Where a gripper's jaw slides out of its core, a cover has to close the end of the finger slot to IP40, which allows no gap of 1 mm; two go on each gripper, 1,200 a year. From the gripper's axis and the plane where finger meets jaw, the core's end face is at x 15 with M2.5 threads at y ±4.5, z 18.2; the jaw, within y ±6.9 and 13.6 mm high, comes out to x 21, and the finger slides just below z 0. The shell outside has an inner radius of 32.1 mm and a slot 17 mm wide up to z 10.5, widening to 17.4 mm at its foot, and something may knock the cover upward with 100 N at x 28.

It is a hollow cap with a screw tab above it, moulded in black PC-ABS. The mould opens along x from the face that lies on the core, so the side walls taper by 1 degree that way and no slides are needed.

The cap reaches a radius of 31.8 mm, 0.3 mm short of the shell. It is 18.4 mm wide at the core and still 17.8 mm at its end, so its sides lie behind the edges of the slot. Its foot is about 0.6 mm above the finger. The floor is open to x 22, which leaves the jaw 1 mm.

Walls are 1.6 mm. An upward knock tries to peel the cap off about the top of the tab: 100 × 13 / 7.8 is about 165 N on two screws. The tab therefore runs up to z 26, and a gusset on each side ties it to the cap.

The part in CadQuery (millimetres):

```python
"""End insert."""

from math import cos, radians, sin, tan
import cadquery as cq

R = 35
DRAFT = 1
INSERT_R, INSERT_EDGE = 31.8, 4
INSERT_W = 18.4  # its walls pass the jaws and lie behind the edges of the notch
INSERT_FOOT, INSERT_H, INSERT_WALL = 0.6, 15.7, 1.6  # above the jaw face
INSERT_RIM, INSERT_TAB, INSERT_BRACE = 22, 26, 13
INSERT_SCREW_Y, INSERT_SCREW_Z = 4.5, 18.2
CORE_X = 30
CLEAR = {1.6: 1.8, 2.5: 2.9, 3: 3.4, 4: 4.5, 6: 6.6}
SIDES = (1, -1)


def slope(angle):
    return tan(radians(angle))


def insert_cap(inset):
    """The cap's outer body, or with an inset the room inside it. x from the gripper's axis, z from the jaw face."""
    foot, r = INSERT_FOOT + inset, INSERT_R - inset
    corner = foot + (r - INSERT_RIM) * slope(DRAFT)
    setback = (INSERT_EDGE - inset) / slope(45 + DRAFT / 2)  # from the corner to the ends of its rounding
    block = (
        cq.Workplane("YZ", origin=(CORE_X / 2, 0, 0))
        .rect(INSERT_W - 2 * inset, 2 * (INSERT_H - inset))
        .extrude(R - CORE_X / 2, taper=DRAFT)
    )
    return (
        cq.Workplane("XZ")
        .moveTo(0, foot - INSERT_RIM * slope(DRAFT))
        .lineTo(r - setback * cos(radians(DRAFT)), corner - setback * sin(radians(DRAFT)))
        .tangentArcPoint((r, corner + setback), relative=False)
        .lineTo(r, 2 * INSERT_H)
        .lineTo(0, 2 * INSERT_H)
        .close()
        .revolve(360, (0, 0, 0), (0, 1, 0))
        .intersect(block)
    )


def insert_outside():
    face, toe = CORE_X / 2 + INSERT_WALL, CORE_X / 2 + INSERT_BRACE
    # screw tab with a gusset on each side
    tab = (
        cq.Workplane("YZ", origin=(CORE_X / 2, 0, 0))
        .center(0, (INSERT_TAB + INSERT_H - 1) / 2)
        .rect(INSERT_W, INSERT_TAB - INSERT_H + 1)
        .extrude(INSERT_BRACE, taper=DRAFT)
    )
    y_face = INSERT_W / 2 - INSERT_WALL
    y_toe = y_face + (toe - face) * slope(DRAFT)
    between = (
        cq.Workplane("XY")
        .polyline([(face, -y_face), (toe, -y_toe), (toe, y_toe), (face, y_face)])
        .close()
        .extrude(2 * INSERT_TAB)
    )
    slant = (
        cq.Workplane("XZ")
        .polyline([(face + 3, INSERT_TAB + 1), (toe, INSERT_H - 0.5), (toe, INSERT_TAB + 1)])
        .close()
        .extrude(INSERT_W, both=True)
    )
    holes = (
        cq.Workplane("YZ", origin=(face, 0, 0))
        .pushPoints([(s * INSERT_SCREW_Y, INSERT_SCREW_Z) for s in SIDES])
        .circle(CLEAR[2.5] / 2)
        .extrude(-INSERT_WALL)
    )
    return tab.cut(between).cut(slant).union(insert_cap(0)).cut(holes)


def insert_room():
    # the floor is open for the end of the jaw
    opening = (
        cq.Workplane("YZ", origin=(CORE_X / 2, 0, 0))
        .rect(INSERT_W - 2 * INSERT_WALL, INSERT_H / 2)
        .extrude(INSERT_RIM - CORE_X / 2, taper=DRAFT)
    )
    return insert_cap(INSERT_WALL).union(opening)


result = insert_outside().cut(insert_room())
```
